Needed, 300 a year: a short hollow shaft for a robot's wrist, which takes up to 5.5 Nm at 4,300 rpm from a belt pulley to a mitre gear. A 15 mm shaft turns inside it. All positions count outward from the gear's apex. The gear, bore 25, fills 20 to 40, with a 1 mm spacer behind it. A 25 x 37 x 7 bearing stands at 41 to 48, the lip of a 30 mm oil seal within 54 to 61, and a 30 x 47 x 9 bearing at 63 to 72. The pulley, bore 30 and 20 wide, starts at 73.5; its belt pulls with 300 N. Gear and pulley are ordered with keyways for a low 6 x 4 key. Oil must not creep out along the inner shaft, for which a seal of 21 mm outside and 3 wide is available.

The pulley overhangs its bearings. With belt and bearings at 83.5, 67.5 and 44.5, the belt loads the outer bearing with 300 × 39 / 23 = 510 N and the inner one with 300 × 16 / 23 = 210 N. At 5.5 Nm the gear's teeth push sideways with 5,500 / 25.5 = 216 N, at a mean radius of 25.5 and as far from the apex. At worst that adds 216 × 19 / 23 = 180 N to the outer bearing and 216 × 42 / 23 = 390 N to the inner. With a spiral and a pressure angle of 20° each, the teeth also press along the axis or toward it, depending on the sense of the torque, with up to 216 × 0.707 × (0.364 + 0.342) / 0.940 = 115 N. Along the axis that tilts the tube with 115 × 25.5 / 23 = 130 N on each bearing; toward it, it loads the inner one with 115 × 42 / 23 = 210 N. Both act square to the sideways push, so the gear's share is at most √(180² + 130²) = 220 N on the outer bearing and √(390² + 210²) = 440 N on the inner. The outer one still carries more, about 730 N against 650, so the larger diameter belongs there.

The tube has two steps, 25 for the gear and inner bearing and 30 for the rest. The step at 48 is the shoulder against which bearing, spacer and gear are stacked, and a circlip at 20 closes the stack. So a ground spacer can set the gear's mesh. A second circlip at 72 holds the outer bearing.

The bore is 16, 0.5 mm clear of the inner shaft all round. It opens to 21 in the last 4 mm for the small seal. Keys are 6 x 4 and 2.5 deep, which leaves 2 mm of wall under the gear.

The tube is 77 long, turned from heat-treated 42CrMo4 tube, keywayed and ground. The oil seal's track, from 54, is induction hardened to 56 HRC.

The model, in FreeCAD:

```python
"""A6 idler tube."""

import FreeCAD as App
import Part
from FreeCAD import Vector

BEARING_FIT = 0.011  # a seat for a bearing or a keyed hub is so much over size (k6), a bore for a bearing so much under (N7)


def stepped(outside, inside, edge=0.5):
    """Half section of a turned piece from rising (diameter, from, to) steps, with chamfers on its outer corners."""
    bore = [Vector(d / 2, 0, z) for d, *ends in inside for z in ends]
    points = [Vector(d / 2, 0, z) for d, *ends in outside for z in ends] + bore[::-1]
    profile = []
    for before, at, after in zip(points[-1:] + points, points, points[1:] + points[:1]):
        come, go = at - before, after - at
        broken = come.cross(go).y < 0 and min(come.Length, go.Length) > 2.5 * edge
        profile += [at - come * (edge / come.Length), at + go * (edge / go.Length)] if broken else [at]
    return profile


def turned(profile):
    """The solid of a half section of points in the XZ plane, revolved about Z."""
    face = Part.Face(Part.makePolygon(profile + profile[:1]))
    return face.revolve(Vector(0, 0, 0), Vector(0, 0, 1), 360)


BEARINGS = {"6001": (12, 28, 8), "6002": (15, 32, 9), "6805": (25, 37, 7), "6906": (30, 47, 9), "6007": (35, 62, 14), "6814": (70, 90, 10)}  # bore, outside, width
NEEDLES = (15, 21, 16)  # a needle bearing's bore, outside and width; the small seal fits a bore of the same size
SEALS = {15: (21, 3), 18: (28, 6), 27: (37, 7), 30: (40, 7), 70: (85, 6)}  # by shaft: outside, width
CIRCLIPS = {15: (14.3, 1, 2.2), 25: (23.9, 1.2, 3), 30: (28.6, 1.5, 3.5), 35: (33, 1.5, 3.9), 37: (38.2, 1.5, 2.3)}
CIRCLIP_PLAY = 0.1
KEY_LENGTH = 14
KEYS = {14: (5, 5, 3), 15: (5, 5, 3), 19: (6, 6, 3.5), 25: (6, 4, 2.5), 30: (6, 4, 2.5), 32: (10, 8, 5), 35: (6, 4, 2.5), 40: (12, 8, 5)}


def groove(inner, outer, low, high):
    ring = Part.makeCylinder(outer, high - low, Vector(0, 0, low))
    return ring.cut(Part.makeCylinder(inner, high - low, Vector(0, 0, low)))


PULLEY_WIDTH = 20
BEVEL_FRONT = 20
BEVEL_BACK = 40
BELT_FLOOR = -64
TRUNNION_FLANGE = 8
SHIM = 1
INNER_BEARING, TRUNNION_END = BEVEL_BACK + SHIM, TRUNNION_FLANGE - BELT_FLOOR
INNER_PULLEY = TRUNNION_END + CIRCLIPS[30][1]  # where the wrist's pulleys begin
IDLER_SHOULDER = INNER_BEARING + BEARINGS["6805"][2]


def circlip_groove(size, face, way):
    """Diameter, from and to of the groove for a circlip that lies above (1) or below (-1) a face."""
    floor, thickness, _ = CIRCLIPS[size]
    return floor, *sorted((face, face + way * (thickness + CIRCLIP_PLAY)))


def grooved(size, face, way):
    floor, low, high = circlip_groove(size, face, way)
    return groove(floor / 2, size - floor / 2, low, high)


def keyway(d, z):
    width, _, depth = KEYS[d]
    pocket = Part.makeBox(depth + 0.5, width, KEY_LENGTH, Vector(d / 2 - depth, -width / 2, z - KEY_LENGTH / 2))
    corners = [e for e in pocket.Edges if e.BoundBox.XLength > depth]
    return pocket.makeFillet(width / 2 - 0.4, corners)


def run_of(start, *steps):
    """Steps from where each (diameter, end) ends."""
    return [(d, low, high) for (d, high), low in zip(steps, [start] + [end for _, end in steps])]


def tight(diameter):
    return diameter + BEARING_FIT


TOE, GEAR_KEY, HALF_PULLEY = BEVEL_FRONT - 3, (BEVEL_FRONT + BEVEL_BACK) / 2, PULLEY_WIDTH / 2
TUBE_BORE = 16
NEEDLE_BORE = NEEDLES[1] - BEARING_FIT
IDLER_END = INNER_PULLEY + PULLEY_WIDTH
INPUT_SEAL = IDLER_END - SEALS[15][1] - 1

outside = run_of(TOE - 0.5, (tight(25), IDLER_SHOULDER), (tight(30), IDLER_END))
inside = run_of(TOE - 0.5, (TUBE_BORE, INPUT_SEAL), (NEEDLE_BORE, IDLER_END))
keys = [(25, GEAR_KEY), (30, INNER_PULLEY + HALF_PULLEY)]  # diameter, middle
circlips = [(25, BEVEL_FRONT, -1), (30, TRUNNION_END, 1)]  # size, the face that it holds, and whether it lies above (1) or below (-1) that

result = turned(stepped(outside, inside))
for clip in circlips:
    result = result.cut(grooved(*clip))
for key in keys:
    result = result.cut(keyway(*key))

Part.show(result)
```
